This spindle carries a flat finger that swings behind a case and pulls it. It also leads the arm's tip past the case.

- Datum: the housing's front face, forward positive.
- Two bushes of 12 mm bore, from 0 to -10 and -30 to -40 mm, with 1 mm flanges outside.
- The finger, 6 mm thick, sits from 1 to 7 mm.
- The arm's inner face lies 18 mm from the axis. Its blunt end must not catch a case.
- The pull is up to 220 N, 120 mm from the axis, directed forward.
- A collar of 12 mm bore, with an M4 set screw at -47.6 mm, takes the thrust.
- The motor's 6 mm shaft, with a flat, ends at -44 mm. The motor's plate begins at -55 mm.
- 1,000 a year.

Bending decides the diameter. The pull makes 220 x 0.12 = 26 Nm at the front bush. At 11.95 mm that is 158 MPa, under the roughly 205 MPa at which 304 yields. The steel also welds to a stainless finger and needs no coating in the bushes.

The head is a cone, 37 mm at its base and 7 mm at its tip. Its 18.5 mm radius just covers the arm's inner face, so a case slides off the cone and past the arm. The finger is slipped on from behind, up to the head.

At the rear, an 11 mm deep bore of 6.1 mm takes the motor's shaft. A 4.1 mm cross hole lets the collar's screw pass through to the shaft's flat, so one screw carries both torque and thrust. 220 N on its 7.7 mm² core is 29 MPa.

It is turned from bar in two set-ups, then cross drilled.

CAD program (CadQuery, mm):

```python
"""Finger spindle."""

import cadquery as cq

PIN_PLAY = 0.05
FINGER_T = 6
FINGER_SHAFT = 6
FINGER_HOUSING, FINGER_BUSH, FINGER_COLLAR, FINGER_NOSE = (24, 40, 40), (14, 12, 10), (22, 12), (37, 7, 33)
FINGER_FLANGE = 1
FINGER_GAP = 15
FINGER_SHIM, FINGER_FLOAT = (18, 12, 0.5), 0.1  # the collar stands 0.6 off its bush; a shim of 0.1 to 1, picked on assembly, leaves the float
COLLAR_Z = -FINGER_HOUSING[2] - FINGER_FLANGE - FINGER_FLOAT - FINGER_SHIM[2] - FINGER_COLLAR[1] / 2


def make_finger_spindle():
    (base, tip, length), r = FINGER_NOSE, (FINGER_BUSH[1] - PIN_PLAY) / 2
    back, seat = 1 - FINGER_HOUSING[2] - FINGER_GAP, FINGER_FLANGE + FINGER_T
    bore = FINGER_SHAFT + 0.1
    spindle = (
        cq.Workplane("XZ")
        .polyline([(0, back), (r - 0.5, back), (r, back + 0.5), (r, seat), (base / 2, seat), (base / 2, seat + 3), (tip / 2, seat + length), (0, seat + length)])
        .close()
        .revolve(360, (0, 0, 0), (0, 1, 0))
    )
    shaft_hole = (
        cq.Workplane("XZ")
        .polyline([(0, back), (bore / 2, back), (bore / 2, back + 11), (0, back + 11 + 0.3 * bore)])
        .close()
        .revolve(360, (0, 0, 0), (0, 1, 0))
    )
    # the collar's screw passes here to the flat of the motor's shaft
    screw_hole = cq.Workplane("YZ", origin=(0, 0, COLLAR_Z)).circle(4.1 / 2).extrude(-(r + 1))
    return spindle.cut(shaft_hole).cut(screw_hole)


result = make_finger_spindle()
```
